Fingers pick at the edge of a glove's closing tab every time that it is opened. The edge needs a trim that protects it and makes it easy to feel.

- The tab is leather, 1.5 mm thick and 30 mm wide, and ends in a half circle of 15 mm radius.
- It is curved to the wrist: 140 degrees round a roll, with its underside at a radius of 24.5 mm, then 7 mm flat up to its tip.
- The other end of the tab is stitched down to the wrist band.
- A line of stitches runs round the tab's outer face, 4.6 mm in from the edge, and must stay visible.
- The tab's underside carries the fastening and must stay free.
- Ten a year are wanted.

Only the outer face is free, so the trim lies there, as a flat border of 1 mm fabric. One millimetre is enough of a step for a fingertip to feel, and it still bends with the tab.

It is 3 mm wide, which leaves 1.6 mm to the line of stitches. It follows both long sides and the round end as a single U. The stitched-down end gets none, since nobody lifts the tab there.

Cutting the U in one piece avoids joints at the round end, where the picking happens. A straight tape would have to be gathered round the 15 mm radius. The U is laser cut flat and then rolled with the tab.

The part in CadQuery (millimetres):

```python
"""Tab binding."""

import cadquery as cq

FAR = 300
CLOTH = 1
CUFF_R = 22.5
HOOK_THICK = 1
PILE_THICK = 1.5
PILE_SINK = 0.5
TAB_WIDTH = 30
TAB_REACH = 7
TAB_WRAP = 140
TAB_THICK = 1.5
TAB_HEM = 3
TAB_LIFT = HOOK_THICK + PILE_THICK - PILE_SINK


def rolled(width, lift, thick, wrap, reach):
    """A band on the cuff: flat for reach, then round the little-finger side through wrap degrees."""
    flat = (
        cq.Workplane("XY", origin=(0, 0, lift))
        .box(width, reach, thick, centered=(True, False, False))
    )
    return (
        cq.Workplane("XZ")
        .moveTo(0, lift + thick / 2)
        .rect(width, thick)
        .revolve(wrap, (0, -CUFF_R), (1, -CUFF_R))
        .union(flat)
    )


# The closing tab's round-ended outline, one hem wide and open at the wrapped end
r = TAB_WIDTH / 2
inner_r = r - TAB_HEM
mid_y = TAB_REACH - r

outline = (
    cq.Workplane("XY")
    .moveTo(-r, -FAR)
    .lineTo(-r, mid_y)
    .threePointArc((0, mid_y + r), (r, mid_y))
    .lineTo(r, -FAR)
    .lineTo(inner_r, -FAR)
    .lineTo(inner_r, mid_y)
    .threePointArc((0, mid_y + inner_r), (-inner_r, mid_y))
    .lineTo(-inner_r, -FAR)
    .close()
    .extrude(FAR, both=True)
)

result = rolled(2 * TAB_WIDTH, TAB_LIFT + TAB_THICK, CLOTH, TAB_WRAP, TAB_REACH).intersect(outline)
```
